We need a cover over a steering gear pair that also carries its gearmotor. Zero is the steering axis on the flat plate below; the pinion lies toward -y.

- Plate: M6 threads at (±48, ±47), 5 mm dowels at (±35, 54) standing 8 mm proud. Inside, 13 mm screw heads, 8 mm high, sit on a 95 mm circle.
- Gear: 102 mm across, top at 28. Its hub and locknut, both 52 mm, pass up through the cover to height 45.
- Pinion: 36 mm across, at (0, -66).
- Gearmotor, 2.1 kg: face at height 40 above the pinion, 40 mm pilot, four M5 threads on a 52 mm circle, at 45 degrees to x and y.
- Angle reader on top: M3 at (±14, 51).

An M5 screw head, 8.5 mm wide, stands on the gear at 40 mm radius and reaches height 33. It points to +y when straight. Stop it just past 90 degrees each way, at 62 N m. Peak tooth load is 1,250 N. Grease inside, 240 a year.

The cover sets the distance between pinion and gear, so it must be stiff and accurately bored. I mill it from 6061-T6, with the bores and pockets in one piece.

The gear pocket is 111 mm across. The screw heads on the plate set that, since they reach 108 mm and the gear only 102. The pinion pocket is 64 mm, so that the gearmotor's screws, sunk 5.5 mm into the ceiling, fit inside it. The walls are 4.5 and 6 mm, and the roof is 10 mm between heights 30 and 40.

A groove 10 mm wide and 4 mm deep in the ceiling takes the stop screw's head. Its ends stop the gear about 5 degrees past 90. At 62 N m the head presses with 1,550 N on about 25 mm², or 61 MPa.

One dowel hole is round. The other is a 6 mm slot pointing to it, so the spacing of the dowels cannot jam the cover. Ears 12 mm thick carry the four M6 screws.

CAD program (build123d, mm):

```python
"""Gear cover."""

import math
from build123d import *

STEER_LOCK = 90  # each way from straight ahead
SIDES = (1, -1)
CLEAR = {3: 3.4, 4: 4.5, 5: 5.5, 6: 6.6, 8: 9, 10: 11}
COUNTERBORE = {5: 10, 6: 11, 8: 14}
LEAD_IN = 0.5  # chamfer on the gearmotor's pilot bore
SLIP = 0.02  # play on each side of the dowel in its slot
MODULE = 1.5
GEAR_TEETH = 66
PINION_TEETH = 22
CENTRES = MODULE * (GEAR_TEETH + PINION_TEETH) / 2
STOP_RADIUS, STOP_GROOVE, OVERRUN = 40, (10, 4), 4
CASE_HALF, CASE_CORNER, CASE_NOSE, CASE_HEIGHT, CASE_ROOF = 60, 12, 38, 40, 10
GEAR_ROOM, PINION_ROOM, CASE_HOLE, CASE_EAR = 111, 64, 54, 12
CASE_SCREWS = [(x * 48, y * 47) for x in SIDES for y in SIDES]
CASE_DOWELS = [(35, 54), (-35, 54)]
DOWEL_D = 5
DOWEL_SLOT = (6, DOWEL_D + 2 * SLIP)  # the cover's second dowel lies in a slot that points to the first
REDUCER_PILOT = 40
REDUCER_CIRCLE = 52
REDUCER_SINK = 5.5
READER_SCREWS = [(14, 51), (-14, 51)]


def circle_of(diameter, count, start=0):
    """Points spaced evenly on a bolt circle."""
    turns = [math.radians(start + 360 * k / count) for k in range(count)]
    return [(diameter / 2 * math.cos(t), diameter / 2 * math.sin(t)) for t in turns]


def rims(part, diameter, *levels):
    """Round edges of that diameter at those heights."""
    return [e for e in part.edges().filter_by(GeomType.CIRCLE) if abs(2 * e.radius - diameter) < 1e-3 and any(abs(e.arc_center.Z - z) < 1e-3 for z in levels)]


REDUCER_SCREWS = circle_of(REDUCER_CIRCLE, 4, 45)
CEILING = CASE_HEIGHT - CASE_ROOF


def case_outline():
    with BuildSketch() as outline:
        RectangleRounded(2 * CASE_HALF, 2 * CASE_HALF, CASE_CORNER)
        SlotCenterPoint((0, -CENTRES / 2), (0, 0), 2 * CASE_NOSE)
        fillet(outline.vertices().filter_by(lambda v: abs(v.Y + CASE_HALF) < 0.01 and abs(v.X) < CASE_NOSE + 1), 5.5)
    return outline.sketch


def case_wall():
    with BuildSketch() as outline:
        Circle(CASE_HALF)
        SlotCenterPoint((0, -CENTRES / 2), (0, 0), 2 * CASE_NOSE)
        fillet(outline.vertices().filter_by(lambda v: abs(math.hypot(v.X, v.Y) - CASE_HALF) < 0.01 and v.Y < -1), 10)
    return outline.sketch


def case_room():
    with BuildSketch() as room:
        Circle(GEAR_ROOM / 2)
        with Locations((0, -CENTRES)):
            Circle(PINION_ROOM / 2)
    return room.sketch


def stop_groove():
    with BuildSketch() as groove:
        SlotArc(CenterArc((0, 0), STOP_RADIUS, 90 - STEER_LOCK - OVERRUN, 2 * (STEER_LOCK + OVERRUN)), STOP_GROOVE[0])
    return groove.sketch


def dowel_slot():
    with BuildSketch() as slot:
        with Locations(CASE_DOWELS[1]):
            SlotOverall(*DOWEL_SLOT)
    return slot.sketch


with BuildPart() as cover:
    extrude(case_outline(), CASE_EAR)
    extrude(case_wall(), CASE_HEIGHT)
    extrude(case_room(), CEILING, mode=Mode.SUBTRACT)
    extrude(stop_groove(), CEILING + STOP_GROOVE[1], mode=Mode.SUBTRACT)
    Hole(CASE_HOLE / 2)
    with Locations((0, -CENTRES)):
        Hole(REDUCER_PILOT / 2)
    chamfer(rims(cover.part, REDUCER_PILOT, CASE_HEIGHT), LEAD_IN)
    with Locations(*[Location((x, y - CENTRES, CEILING), (180, 0, 0)) for x, y in REDUCER_SCREWS]):
        CounterBoreHole(CLEAR[5] / 2, COUNTERBORE[5] / 2, REDUCER_SINK, CASE_ROOF)
    with Locations(*CASE_SCREWS):
        Hole(CLEAR[6] / 2)
    with Locations(*[(*p, CASE_HEIGHT) for p in READER_SCREWS]):
        Hole(3 / 2, CASE_ROOF)  # M3
    with Locations(CASE_DOWELS[0]):
        Hole(DOWEL_D / 2)
    extrude(dowel_slot(), CASE_EAR, mode=Mode.SUBTRACT)

result = cover.part
```
